An alternator on a mower's deck gets hot and must be kept from hands and cuttings; this is the right-hand wall of its cover, and it also carries the hand throttle. With the alternator's axis and the deck's top as datum and x forward, the wall's outer face stands 148 mm to the right, M6 bolts hold it to the deck at x ±55, 161 mm to the right, a lid lies 223 mm up with one M6 screw at x 67, 134 mm to the right, and a rear wall joins at x −77. A 17 mm cable conduit passes round the upper rear corner as the deck rises and sinks; the rear wall is open for it from 80 mm to the right outward, between heights 160 and 205. The throttle has M6 bolts at x 17, height 186, and x 43, height 174, and a hand may push its lever with 50 N about 90 mm above the first; 600 a year are made.

Cooling air and a firm throttle are the two things this wall must give. It is 2 mm DC01, 154 mm long, laser cut and bent twice, with a pocket of the same sheet welded inside.

The lower flange turns outward, so the deck bolts can be reached with the cover in place. The upper flange turns 26 mm inward under the lid and holds a pressed-in M6 nut, so the lid comes off from above. The flange stops short at the rear to let the rear wall's own flange pass, and the upper rear corner is left open for the conduit. The gap is 42 mm long and 63 mm high in this wall and runs on into the rear wall, so by itself it would let a hand reach the hot alternator some 100 mm inside. A pocket inside the cover stops the hand and leaves the conduit its room. It has a floor at height 160 and two sides up to height 219, one at x −35 and one 80 mm to the right; they clear the bends of both walls' upper flanges and end 4 mm below the lid. One bent sheet and one flat one make the pocket, which is welded to this wall and, when the cover is joined, to the rear wall. Six slots of 32 × 6 mm in its sides let air through, about 1,100 mm² in all.

Sixteen upright slots, 32 × 6 mm in two rows beside the alternator, open about 2,900 mm². At 6 mm wide they keep fingers out.

About the middle of the throttle's two bolts, 6 mm below the first, the push makes 50 N × 96 mm = 4.8 N m. The bolts are 29 mm apart, so this puts about 170 N on each; with half of the push itself added, the first takes about 180 N in the plane of the sheet, where 2 mm is ample.

The part in FreeCAD (millimetres):

```python
"""Right cover wall. The alternator's axis is at x = -235, the deck's top at z = 0, and the right is -y."""

import math

import FreeCAD as App
import Part
from FreeCAD import Vector

RIGHT, LEFT = SIDES = (-1, 1)
THIN = 2
CLEAR = {3: 3.4, 4: 4.5, 5: 5.5, 6: 6.6, 8: 9, 10: 11, 12: 13}  # clearance holes
COVER_REAR, COVER_FRONT, COVER_Y, COVER_H, COVER_FLANGE = -312, -158, 148, 223, 26
COVER_FEET = [(x, s * (COVER_Y + 13)) for x in (-290, -180) for s in SIDES]
LID_BOLTS = [(x, s * y) for x, y in ((-298, 105), (-168, 134)) for s in SIDES]
COVER_NOTCH = (-270, -80, 160, 205)  # the open corner under the lid: front edge, inner edge, bottom, top
THROTTLE_AT = (-218, 186)
THROTTLE_BOLT_DROP = 26


def outline(*corners):
    """A polygon; a corner (x, y, r) is rounded."""
    points = [Vector(corner[0], corner[1], 0) for corner in corners]
    bends = []
    for i, corner in enumerate(corners):
        point = points[i]
        if len(corner) == 3:
            r = corner[2]
            back = (points[i - 1] - point).normalize()
            ahead = (points[(i + 1) % len(points)] - point).normalize()
            half = back.getAngle(ahead) / 2
            start = point + back * (r / math.tan(half))
            middle = point + (back + ahead).normalize() * (r / math.sin(half) - r)
            end = point + ahead * (r / math.tan(half))
            bends.append((start, middle, end))
        else:
            bends.append((point,))
    edges = []
    for bend, following in zip(bends, bends[1:] + bends[:1]):
        if len(bend) == 3:
            edges.append(Part.Arc(*bend).toShape())
        edges.append(Part.LineSegment(bend[-1], following[0]).toShape())
    return Part.Face(Part.Wire(edges))


def folded(t, *middle):
    """The section of a sheet, t thick, that is folded along its middle line."""
    points = [Vector(p[0], p[1], 0) for p in middle]
    runs = [(b - a).normalize() for a, b in zip(points, points[1:])]
    left, right = [], []
    for point, before, after in zip(points, runs[:1] + runs, runs + runs[-1:]):
        across = Vector(-before.y - after.y, before.x + after.x, 0) * (t / 2 / (1 + before.dot(after)))
        turn = before.cross(after).z
        for side, sign in ((left, 1), (right, -1)):
            corner = point + across * sign
            side.append((corner.x, corner.y, t if turn * sign > 0 else 2 * t) if abs(turn) > 1e-6 else (corner.x, corner.y))
    return outline(*left, *reversed(right))


def slots(x, y, columns, rows=1):
    """Upright slots, 32 x 6, in a grid about (x, y)."""
    r, h = 3, 13
    faces = []
    for i in range(columns):
        for j in range(rows):
            u = x + 16 * (i - (columns - 1) / 2)
            v = y + 44 * (j - (rows - 1) / 2)
            a, b = Vector(u + r, v + h, 0), Vector(u - r, v + h, 0)
            c, d = Vector(u - r, v - h, 0), Vector(u + r, v - h, 0)
            faces.append(Part.Face(Part.Wire([
                Part.Arc(a, Vector(u, v + h + r, 0), b).toShape(),
                Part.LineSegment(b, c).toShape(),
                Part.Arc(c, Vector(u, v - h - r, 0), d).toShape(),
                Part.LineSegment(d, a).toShape(),
            ])))
    return faces


def along_x(face, x, length):
    """Extrude a section, drawn in y and z, from x."""
    face.Placement = App.Placement(Vector(x, 0, 0), App.Rotation(Vector(1, 1, 1), 120))
    return face.extrude(Vector(length, 0, 0))


def along_y(face, y, length):
    """Extrude a section, drawn in x and z, from y."""
    face.Placement = App.Placement(Vector(0, y, 0), App.Rotation(Vector(1, 0, 0), 90))
    return face.extrude(Vector(0, length, 0))


CLINCH_NUTS = {5: (8.7, 2, 6.4), 6: (11, 4, 8.7)}  # body, height, hole

side = RIGHT

t, y, top = THIN, side * (COVER_Y - THIN / 2), COVER_H - THIN / 2
wall = along_x(
    folded(t, (side * (COVER_Y - COVER_FLANGE), top), (y, top), (y, t / 2), (side * (COVER_Y + COVER_FLANGE - t), t / 2)),
    COVER_REAR, COVER_FRONT - COVER_REAR)

through = side * 2 * COVER_Y
cuts = [along_y(slot, 0, through) for slot in slots((COVER_REAR + COVER_FRONT) / 2, 110, 8, 2)]
cuts.append(along_y(
    outline((COVER_REAR, COVER_NOTCH[2]), (COVER_NOTCH[0], COVER_NOTCH[2], 6), (COVER_NOTCH[0], COVER_H), (COVER_REAR, COVER_H)),
    0, through))
for x, z in (THROTTLE_AT, (THROTTLE_AT[0] + THROTTLE_BOLT_DROP, THROTTLE_AT[1] - 12)):
    cuts.append(Part.makeCylinder(CLEAR[6] / 2, 2 * COVER_Y, Vector(x, 0, z), Vector(0, side, 0)))
for places, diameter in ((COVER_FEET, CLEAR[6]), (LID_BOLTS, CLINCH_NUTS[6][2])):
    for x, y in places:
        cuts.append(Part.makeCylinder(diameter / 2, COVER_H + 2, Vector(x, y, -1)))
wall = wall.cut(cuts)

# The pocket behind the open corner, a bent sheet and a flat one; it comes after the holes, which would pierce its floor
rear, high, (front, inner, floor) = COVER_REAR + t, COVER_H - 2 * t, COVER_NOTCH[:3]
bent = along_x(
    folded(t, (t - COVER_Y, floor - t / 2), (inner + t / 2, floor - t / 2), (inner + t / 2, high)),
    rear, front - rear)
bent = bent.cut([along_y(slot, inner, t) for slot in slots((rear + front) / 2, (floor + high) / 2, 2)])
flat = along_x(
    outline((t - COVER_Y, floor - t), (inner + t, floor - t, 2 * t), (inner + t, high), (t - COVER_Y, high)),
    front, t)
flat = flat.cut([along_x(slot, front, t) for slot in slots((inner + t - COVER_Y) / 2, (floor + high) / 2, 4)])

result = wall.fuse([bent, flat]).removeSplitter()
Part.show(result)
```
